Two of these in each punch clamp, 6,000 a year, hold a rocking jaw plate at a fixed height while letting it tilt by up to 2 degrees either way under about 3.2 kN each. An M10 screw, tightened to 30 N m, clamps the piece between its 16 mm head and the holder's face; measured from that face, the head's underside lies at 8.5 mm, and the plate offers a 90 degree conical seat, opening toward the head, with its apex 1.55 mm below the face. The plate's hole is 14 mm across below the seat and 18 mm above it, and the joint is greased but open to scale.

The plate must tilt while the screw stays tight, so the piece does two jobs. A sleeve carries the screw's clamping force to the holder, and a ball face carries the plate.

A ball of 10.5 mm radius touches a 90 degree cone on a circle of 2 x 10.5 x cos 45 = 14.8 mm. That lies between the 13 mm sleeve and the 16 mm rim, and stays there at 2 degrees of tilt. The sleeve has 0.5 mm of room all round in the 14 mm hole, so it does not foul the tilting plate.

At 30 N m the screw pulls about 15 kN. The sleeve, 13 mm outside and 10.5 mm inside, has 46 mm² of section, so it sees about 325 MPa. Hardened 42CrMo4 takes that and resists wear on the ball.

Ball and sleeve are turned in one chucking, so they run true to each other. Both ends are ground after hardening. The sleeve's end is ground to its distance from the ball, because that sets the plate's height: the 14.8 mm contact circle lies 5.88 mm from this end. The 8.5 mm length sets only the height of the screw's head. A chamfer in the bore clears the fillet under the screw's head.

The model, in FreeCAD:

```python
"""Spherical washer. Its origin is in the end under the screw's head, with z toward the head,
so the holder's face lies at z = -8.5. FACE, FRONT_OUT, HEAD_Z and BALL_Z are heights above the holder's middle plane."""

from math import sqrt
import FreeCAD as App
import Part
from FreeCAD import Vector

FACE = 20  # the holder's face
EDGE = 0.5
HEAD_D = 16
HEAD_H = 10
BALL_R = 10.5
WASHER_RIM = 2
WASHER_BORE = 10.5
SLEEVE_D = 13
FRONT_OUT = 38.5
HEAD_Z = FRONT_OUT - HEAD_H
BALL_Z = HEAD_Z - WASHER_RIM + sqrt(BALL_R**2 - (HEAD_D / 2) ** 2)  # the plate rocks about this height
DOWN = Vector(0, 0, -1)

washer = Part.makeSphere(BALL_R, Vector(0, 0, BALL_Z - HEAD_Z))
washer = washer.common(Part.makeCylinder(HEAD_D / 2, BALL_R, Vector(0, 0, 0), DOWN))
washer = washer.fuse(Part.makeCylinder(SLEEVE_D / 2, HEAD_Z - FACE, Vector(0, 0, 0), DOWN)).removeSplitter()
washer = washer.cut(Part.makeCylinder(WASHER_BORE / 2, 2 * HEAD_Z, Vector(0, 0, -HEAD_Z)))
washer = washer.cut(Part.makeCone(WASHER_BORE / 2 + EDGE, WASHER_BORE / 2, EDGE, Vector(0, 0, 0), DOWN))  # clears the fillet under the screw's head

result = washer
Part.show(result)
```
